To save an axle, one reduction gear of a small robot car's gearbox rides on the output shaft without driving it. Design that gear. Measure z along the shaft from the gearbox's joint, toward the wheel.

- Shaft: 5.4 to 5.5 mm, turning at 200 rpm; the gear turns the same way at 1,600 rpm.
- Input: a 9-tooth pinion, module 0.5, shifted outward by half a module, 11.5 mm away, with teeth from z = -1.05 to 2.9. Ratio 4:1.
- Output: a 30-tooth gear without shift, module 0.5, on the same parallel axis, between z = 2.95 and 4.3. Ratio 2:1.
- End stops: a fixed boss at z = -0.9, and the back of the shaft's own gear at z = 4.5.
- Housing walls 10 mm either side of the axis.
- About 32 mN m at stall. Greased, indoors.
- Yearly need: 6,000.

Both ratios and the centre distance are given, so the teeth follow: a 36-tooth wheel and a 15-tooth pinion in one piece. Acetal is moulded to shape and slides on the greased shaft.

The pinion is the tight spot. The bore is 5.66 mm, for about 0.2 mm of play, and the tooth roots have a radius of 3.32 mm, which leaves 0.49 mm of wall. A 14-tooth pinion would halve that. Shifting the 15 teeth outward by half a module helps the wall and fits the 11.5 mm centres. At stall they carry 32 / 3.83 = 8.4 N on 1.35 mm of face.

The wheel reaches a radius of 9.68 mm, inside the housing walls. It is 3 mm wide, all of it within the input pinion's length. The gear runs from z = -0.8 to 4.4, with 0.1 mm of play at each end. Tooth roots are fully rounded, to spare them a sharp notch.

CAD program (CadQuery, mm):

```python
"""Loose gear."""

import math
import cadquery as cq

FINE_DRAFT = 0.55  # on shafts, bores and ribs
SHAFT_D = 5.5
BEARING_PLAY = 0.2
MODULE, PRESSURE_ANGLE, THINNING, ROOT_ROUND = 0.5, 20, 0.03, 0.23
LOOSE_PINION = (15, 0.5, 4.51, 3.32)
LARGE_WHEEL = (36, 0, 9.68, 8.44)
LOOSE_Z = (-0.8, 2.2, 4.4)  # back, step, end of its pinion
OUTPUT_Z = (4.5, 8, 8.2)  # faces of the shaft's own gear, its thrust collar


def polar(radius, degrees):
    return radius * math.cos(math.radians(degrees)), radius * math.sin(math.radians(degrees))


def lean(height, degrees):
    """How far a drafted wall of that height leans."""
    return height * math.tan(math.radians(degrees))


def gear_outline(z, teeth, shift, tip, root):
    """Involute teeth with fully rounded roots, the first on +x."""
    pressure = math.radians(PRESSURE_ANGLE)
    pitch = MODULE * teeth / 2
    base = pitch * math.cos(pressure)
    thickness = MODULE * (math.pi / 2 + 2 * shift * math.tan(pressure)) - THINNING

    def half_angle(radius):
        angle = math.acos(base / radius)
        return math.degrees(thickness / 2 / pitch + math.tan(pressure) - pressure - math.tan(angle) + angle)

    form = root + ROOT_ROUND
    flank = [form + (tip - form) * (k / 4) ** 1.5 for k in range(5)]
    outline = cq.Workplane("XY", origin=(0, 0, z)).moveTo(*polar(form, -half_angle(form)))
    for k in range(teeth):
        turn = 360 * k / teeth
        outline = (
            outline.spline([polar(r, turn - half_angle(r)) for r in flank[1:]], includeCurrent=True)
            .lineTo(*polar(tip, turn + half_angle(tip)))
            .spline([polar(r, turn + half_angle(r)) for r in flank[-2::-1]], includeCurrent=True)
            .threePointArc(polar(root, turn + 180 / teeth), polar(form, turn + 360 / teeth - half_angle(form)))
        )
    return outline.close()


def shaft_d(z):
    """The output shaft thins by its draft both ways from its gear."""
    return SHAFT_D - 2 * lean(max(z - OUTPUT_Z[2], OUTPUT_Z[0] - z, 0), FINE_DRAFT)


back, step, end = LOOSE_Z
bore = shaft_d(step) + BEARING_PLAY

wheel = gear_outline(back, *LARGE_WHEEL).extrude(step - back)
pinion = gear_outline(step, *LOOSE_PINION).extrude(end - step)

result = wheel.union(pinion).faces(">Z").workplane(origin=(0, 0, end)).hole(bore)
```
